This part joins a track sprocket to its drive shaft on a slope mower; 400 are needed each year. The shaft is 25 mm with an 8 x 7 x 40 mm key, sunk 4 mm into the shaft. Counted outward from the shaft's 32 mm shoulder, the key lies between 2 and 42 mm, the sprocket's middle plane at 29 mm and the shaft's end at 44 mm. An M10 end bolt with a 28 mm washer closes the joint. The sprocket is a 10 mm plate. Its centre is free to be cut as you need, inside a 102 mm circle where its mud holes begin. Torque reaches 105 N m in both directions, in mud and water. The sprocket wears and must come off alone, from the outside.

Because the sprocket wears and the hub doesn't, they are two pieces bolted together. The hub is turned from C45 and broached. It is 46 mm long, which covers the whole key and stands 2 mm past the shaft's end, so the end washer clamps the hub and not the shaft. At 105 N m the key presses with 8.4 kN on 3 x 32 mm, or 88 MPa.

The sprocket centres on a 44 mm spigot and seats on a flange 92 mm across. That flange lies on the inboard side, so all four M8 bolts come out from the outside. They sit on a 70 mm circle and carry 750 N each at peak torque. The flange is 12 mm thick, which gives an M8 x 20 bolt 10 mm of thread behind the plate.

The part in build123d (millimetres):

```python
"""Sprocket hub. z points outward from the sprocket's middle plane; the shaft's shoulder is at z = -29."""

import math
from itertools import pairwise
from build123d import *

LEAD_IN = 0.6  # chamfer of a hub's bore
SHAFT_D = 25
KEY = (40, 8, 7)
KEY_T2 = 3.3
SPROCKET_T = 10
HUB_D, HUB_FLANGE, HUB_FLANGE_T, HUB_CIRCLE, HUB_Z = 44, 92, 12, 70, (-29, 17)  # HUB_Z: both ends along the axis, from the sprocket's middle plane


def polar(length, angle, start=(0, 0)):
    return start[0] + length * math.cos(math.radians(angle)), start[1] + length * math.sin(math.radians(angle))


def square(side):
    """The places of four screws on a circle of that diameter."""
    return [polar(side / 2, 45 + 90 * k) for k in range(4)]


def outline(corners):
    """A flat face through corners (u, v), or (u, v, radius) where one is rounded."""
    spots, turns = [Vector(c[0], c[1]) for c in corners], []
    for k, p in enumerate(spots):
        radius = corners[k][2] if len(corners[k]) > 2 else 0
        back, on = (spots[k - 1] - p).normalized(), (spots[(k + 1) % len(spots)] - p).normalized()
        half = math.radians(back.get_angle(on)) / 2
        reach = radius / math.tan(half)
        turns.append([p + back * reach, p + (back + on).normalized() * radius * (1 / math.sin(half) - 1), p + on * reach] if radius else [p])
    edges = [Edge.make_three_point_arc(*turn) for turn in turns if len(turn) > 1]
    edges += [Edge.make_line(a[-1], b[0]) for a, b in pairwise([*turns, turns[0]]) if (a[-1] - b[0]).length > 1e-6]
    face = Face(Wire(edges))
    return face if face.normal_at().Z > 0 else -face


def turned(profile):
    """A solid of revolution about z from corners (radius, z)."""
    with BuildPart() as solid:
        with BuildSketch(Plane.XZ):
            add(outline(profile))
        revolve(axis=Axis.Z)
    return solid.part


def keyway(d, key, depth):
    """The keyway of a hub, toward +x."""
    with BuildSketch() as slot:
        Rectangle(d / 2 + depth, key[1], align=(Align.MIN, Align.CENTER))
    return slot.sketch


def hub_profile():
    r, rim, (inner, outer), seat = HUB_D / 2, HUB_FLANGE / 2, HUB_Z, -SPROCKET_T / 2
    return [(r - 1, inner), (r, inner + 1), (r, seat - HUB_FLANGE_T), (rim, seat - HUB_FLANGE_T), (rim, seat), (r, seat), (r, outer - 1), (r - 1, outer)]


def bored(profile, d):
    """Closes an outer profile by a bore with a lead-in at each end."""
    low, high = profile[0][1], profile[-1][1]
    return [*profile, (d / 2 + LEAD_IN, high), (d / 2, high - LEAD_IN), (d / 2, low + LEAD_IN), (d / 2 + LEAD_IN, low)]


with BuildPart() as hub:
    add(turned(bored(hub_profile(), SHAFT_D)))
    with BuildSketch():
        add(keyway(SHAFT_D, KEY, KEY_T2))
        with Locations(square(HUB_CIRCLE)):
            Circle(8 / 2)  # M8
    extrude(amount=-HUB_Z[0], both=True, mode=Mode.SUBTRACT)

result = hub.part
```
